Enamelled coils must not touch the earthed iron of a servo motor's stator. Please design the insulation inside the slots; there are twelve, so 4,800 pieces a year.

Measured from the motor's axis, a slot runs from 14.5 mm, where it is 4.0 mm wide, to 21.7 mm, where it is 7.9 mm wide. Its corners have 0.5 mm radii. A 2 mm wide mouth opens it to the bore, and the winding needle works through that mouth. The stack is 30.1 mm long. On each end lies a plastic plate 1.2 mm thick with the same slots, and these plates have to be kept in line with the iron. The supply is 325 to 560 V DC, and the windings are switched off at 130 °C. Copper needs every bit of room it can get.

The liner has to cover the iron on all sides but the mouth and take little room from the copper. I use a class F laminate of PET film and aramid, 0.2 mm thick, cut by laser and creased hot over a slot-shaped form.

It follows the slot with 0.02 mm of play, so it slides in from the end without scraping. The outer corners have the slot's own 0.5 mm radius. Its two edges turn in behind the tooth tips and stop at the mouth, which keeps the full 2 mm open for the needle.

At 32.5 mm it is as long as the stack and both end plates together. It therefore bridges the joints between plastic and iron, where a wire could otherwise find bare metal, and it keys the plates to the slots. The wound coil then traps it.

The model, in CadQuery:

```python
"""Slot liner."""

from math import cos, radians, tan
import cadquery as cq

SHEET, SHEETS, TEETH = 0.35, 86, 12
STACK = SHEET * SHEETS
TOOTH_W, SLOT_MOUTH, SLOT_TOP, SLOT_BOTTOM, SLOT_R = 3.6, 2, 14.5, 21.7, 0.5
HALF_PITCH = 180 / TEETH
LINER_T, LINER_PLAY = 0.2, 0.02
CAP_T = 1.2
LINER_L = STACK + 2 * CAP_T


def slot_corners(inset=0):
    """The corners of a stator slot that lies along X, from one side of its mouth round to the other."""
    top, bottom = SLOT_TOP + inset, SLOT_BOTTOM - inset
    flank = [(v, v * tan(radians(HALF_PITCH)) - (TOOTH_W / 2 + inset) / cos(radians(HALF_PITCH))) for v in (top, bottom)]
    return [(v, -w) for v, w in flank] + flank[::-1]


outer, inner = slot_corners(LINER_PLAY), slot_corners(LINER_PLAY + LINER_T)
bore = cq.Workplane("XY").polyline(inner).close().extrude(LINER_L).edges("|Z").fillet(SLOT_R - LINER_T)
mouth = cq.Workplane("XY").center(SLOT_TOP, 0).rect(4 * LINER_T, SLOT_MOUTH).extrude(LINER_L)
liner = (
    cq.Workplane("XY")
    .polyline(outer)
    .close()
    .extrude(LINER_L)
    .edges("|Z")
    .fillet(SLOT_R)
    .cut(bore)
    .cut(mouth)
)

result = liner
```
